A gloved hand turns this ring to lock the fold in a spray drone's arm, and it must stay on the arm when undone. Measured along the arm from the joint plane, the fixed half has a 48 x 3 stub trapezoidal thread (30 degree flanks, 45.5 mm root) from 10 to 19 mm inboard; the swinging half has a 45.6 mm collar ending 15 mm outboard, then a 40 mm tube with two screw heads 61 mm out, 5.7 mm across and 1.65 mm high. To free the fold through its full 130 degrees, the ring must clear the joint plane by 18 mm and stay where it is left; locked, it keeps spray out and holds 36 N m of bending, about 800 N at its rim. We need 1,600 a year.

The thread has to pull the collar against the fixed half, so an inner flange 4 mm thick bears on the collar's outer end. The ring is turned from 6061-T6 and anodised.

Its thread is 10 mm long with both ends chamfered, so neither runs out in a feather edge. If two full turns share 800 N over a quarter of their length, 1.1 mm deep, that is 81 mm² and 10 MPa.

The flange has a 40.5 mm bore and a groove for a 40 x 1.5 O-ring, squeezed by a fifth. The O-ring wipes the tube, seals it and holds the ring where it is left. The thread itself can't seal: 0.15 mm stays open over the crests, and spray would creep through it into the joint. So the mouth reaches 1 mm past the end of the fixed thread, and presses that far into a soft washer. The fixed half's designer is asked for this washer: closed-cell EPDM sponge, 40 x 51 mm and 6 mm thick, glued by its bore to the 40 mm tube behind the thread. Without it the mouth stays open. The last third of a turn rubs it at each locking, so it wears and must be renewed. When the arm is folded, the undone ring dents it by about 0.7 mm.

Beyond the flange a 47 mm recess passes over the screw heads, which then stop the flange after 39 mm. The mouth stands 19 mm clear of the joint; a 5 mm flange would leave it only 0.15 mm more than the 18 it needs. Without the recess it would stop at 8 mm. The ring is 50 mm long and 53 mm across, with 24 flutes 0.7 mm deep for grip.

The part in build123d (millimetres):

```python
"""Sleeve. Z runs outward from the threaded mouth, which lies 20 mm inboard of the joint plane when locked."""

from math import radians, tan
from build123d import *

EDGE = 0.3  # broken edges
LEAD = 0.5  # lead-in chamfers
HELIX_DEPTH = 1.8  # of the section that sweeps a coarse thread
HEAD_L, COLLAR_L = 19, 15  # from the joint plane to the inboard end of the fixed half's thread and to the collar's outer end
THREAD_PITCH = 3
NUT_ROOT = 48.3
THREAD_TIP = 1.2
THREAD_ANGLE = 30
THREAD_PULL = 0.06  # the tight sleeve bears on one flank
SLEEVE_D, SLEEVE_L = 53, 50
SLEEVE_RING_D, SLEEVE_RING_L = 50.6, 3
SLEEVE_BORE, SLEEVE_THREAD_L, RUN_OUT_D, RUN_OUT_L = 45.8, 10, 48.5, 5
SLEEVE_CHAMFER = (RUN_OUT_D - SLEEVE_BORE) / 2  # both ends of its thread are chamfered past the root, so that neither runs out in a feather edge
LIP_L = 1  # the mouth reaches this far past the fixed thread, and presses on a sponge washer there
FLANGE_BORE, FLANGE_L = 40.5, 4
RECESS_D = 47
GROOVE_D = 42.4
GROOVE_W = 2
FLUTES, FLUTE_D, FLUTE_DEPTH = 24, 7.938, 0.7
FLANGE_AT = LIP_L + HEAD_L + COLLAR_L  # from the sleeve's mouth
GROOVE_AT = FLANGE_AT + FLANGE_L / 2
UP = (Align.CENTER, Align.CENTER, Align.MIN)


def outline(plane, points, inset=0, radius=0):
    """A polygon on a plane, drawn in by inset and with round corners."""
    with BuildSketch(plane) as sketch:
        Polygon(*points, align=None)
        if inset:
            offset(amount=-inset, kind=Kind.INTERSECTION)
        if radius:
            fillet(sketch.vertices(), radius)
    return sketch.sketch


def turned(points, axis=Axis.Z):
    """The solid that a profile of (radius, length) points sweeps about X, Y or Z."""
    plane = Plane.YX if axis == Axis.X else Plane.XY if axis == Axis.Y else Plane.XZ
    with BuildPart() as part:
        revolve(outline(plane, points), axis)
    return part.part


def helix(diameter, way, tip, angle, pitch, depth=HELIX_DEPTH):
    """One turn of a right-hand trapezoid about Z, with its tip on that diameter; it widens outward if way is 1, or inward."""
    r, base = diameter / 2, tip + 2 * depth * tan(radians(angle / 2))
    with BuildPart() as part:
        with BuildSketch(Plane.XZ):
            Polygon(*[(r, -tip / 2), (r + way * depth, -base / 2), (r + way * depth, base / 2), (r, tip / 2)][::way], align=None)
        sweep(path=Edge.make_helix(pitch, pitch, r), is_frenet=True)
    return part.part


def thread_groove(root, way, first, turns):
    """The turns of the sleeve thread's groove along Z; first is its middle on +X."""
    turn = helix(root, way, THREAD_TIP, THREAD_ANGLE, THREAD_PITCH)
    return [Pos(0, 0, first + k * THREAD_PITCH) * turn for k in range(turns)]


r, ring, bore, back = SLEEVE_D / 2, SLEEVE_RING_D / 2, SLEEVE_BORE / 2, FLANGE_AT + FLANGE_L
thread_end = LIP_L + SLEEVE_THREAD_L
outside = [(ring - EDGE, 0), (ring, EDGE), (ring, SLEEVE_RING_L), (r, SLEEVE_RING_L + r - ring), (r, SLEEVE_L - 1), (r - 1, SLEEVE_L)]
inside = [(RECESS_D / 2 + LEAD, SLEEVE_L), (RECESS_D / 2, SLEEVE_L - LEAD), (RECESS_D / 2, back), (FLANGE_BORE / 2, back),
          (FLANGE_BORE / 2, GROOVE_AT + GROOVE_W / 2), (GROOVE_D / 2, GROOVE_AT + GROOVE_W / 2), (GROOVE_D / 2, GROOVE_AT - GROOVE_W / 2),
          (FLANGE_BORE / 2, GROOVE_AT - GROOVE_W / 2), (FLANGE_BORE / 2, FLANGE_AT + LEAD), (FLANGE_BORE / 2 + LEAD, FLANGE_AT),
          (bore, FLANGE_AT), (bore, thread_end + RUN_OUT_L), (RUN_OUT_D / 2, thread_end + RUN_OUT_L),
          (RUN_OUT_D / 2, thread_end + SLEEVE_CHAMFER), (bore, thread_end), (bore, LIP_L + SLEEVE_CHAMFER), (RUN_OUT_D / 2, LIP_L),
          (RUN_OUT_D / 2, EDGE), (RUN_OUT_D / 2 + EDGE, 0)]
with BuildPart() as sleeve:
    add(turned(outside + inside))
    for turn in thread_groove(NUT_ROOT, -1, LIP_L + THREAD_PULL - THREAD_PITCH / 2, 5):
        add(turn, mode=Mode.SUBTRACT)
    with PolarLocations(r - FLUTE_DEPTH + FLUTE_D / 2, FLUTES):
        Cylinder(FLUTE_D / 2, SLEEVE_L, align=UP, mode=Mode.SUBTRACT)

result = sleeve.part
```
